Farmers trim the feed to each trough by hand, with a slide under the outlet. Sizes are from the outlet's centre, x along the slide.

- Outlet: 50 mm long in x, 38 mm wide, in a flat floor.
- The slide runs against the floor's underside in a channel 43.5 mm wide and 1.75 mm deep, from x = -27 to 52.
- An M6 stud points down at x = 78. A wing nut on it clamps the slide; its wings sweep a radius of 15 mm.
- The next outlet's cup starts at x = 168.
- It must go from open to fully shut, stop by itself at both ends, and be moved with the fingers when shut or open.
- Dust, ammonia and wash water; the surface is rubbed at every setting.
- Quantity: 2,400 a year.

A strip with a slot and a finger tab is enough. It is laser-cut from 1.5 mm galvanised sheet and folded once. The zinc is there already, where paint would rub off in the channel.

It is 43 mm wide, so it slides with 0.25 mm a side and covers the outlet by 2.5 mm on each edge. Open, its tip stands at x = 23, 2 mm over the outlet's near edge; after 49 mm of travel it is at -26, 1 mm past the outlet's far edge.

The slot is 6.6 mm wide and 55 mm long, the travel plus the stud's 6 mm, so its ends are the stops. It runs from x = 75 to 130 when open. Shut, it begins at x = 26, which gives 1 mm of lap at the outlet's near edge. With 50 mm of travel it would begin at x = 25, right on that edge, and a few tenths of error would open a gap for fine mash.

The tab is folded 18 mm down at x = 154 when open, 14 mm short of the next cup. Shut, its inner face is at 103.5, and the wings reach 93, which leaves 10.5 mm.

The part in OpenSCAD (millimetres):

```openscad
// Gate.

$fn = 96;

CLEAR = 6.6;  // clearance hole for the M6 stud, ISO 273
BEND_R = 2;
PORT_L = 50;
GATE_W = 43;
GATE_T = 1.5;
GATE_LAP = 1;
// shut, the slot starts 1 past the outlet, and the tab stands 10.5 clear of the nut's wings
GATE_TRAVEL = 49;
GATE_STUD_X = 78;
GATE_END_X = 154;
GATE_TAB = 18;
STUD_D = 6;
eps = 0.01;

function arc(centre, r, from, to, steps = $fn / 4) =
    [for (i = [0 : steps])
        let (a = from + (to - from) * i / steps)
        centre + r * [cos(a), sin(a)]];

// The section of the bent sheet, with the tab folded down at its end.
module folded() {
    start_x = GATE_TRAVEL - PORT_L / 2 - GATE_LAP;
    outer_r = BEND_R + GATE_T;
    bend = [GATE_END_X - outer_r, -outer_r];
    polygon(concat(
        [[GATE_END_X, -GATE_TAB]],
        arc(bend, outer_r, 0, 90),
        [[start_x, 0], [start_x, -GATE_T]],
        arc(bend, BEND_R, 90, 0),
        [[GATE_END_X - GATE_T, -GATE_TAB]]
    ));
}

module slot(length, width) {
    hull()
        for (side = [-1, 1])
            translate([side * (length - width) / 2, 0])
                circle(d = width);
}

difference() {
    rotate([90, 0, 0])
        linear_extrude(height = GATE_W, center = true)
            folded();
    translate([GATE_STUD_X + GATE_TRAVEL / 2, 0, -GATE_T - eps])
        linear_extrude(height = GATE_T + 2 * eps)
            slot(GATE_TRAVEL + STUD_D, CLEAR);
}
```
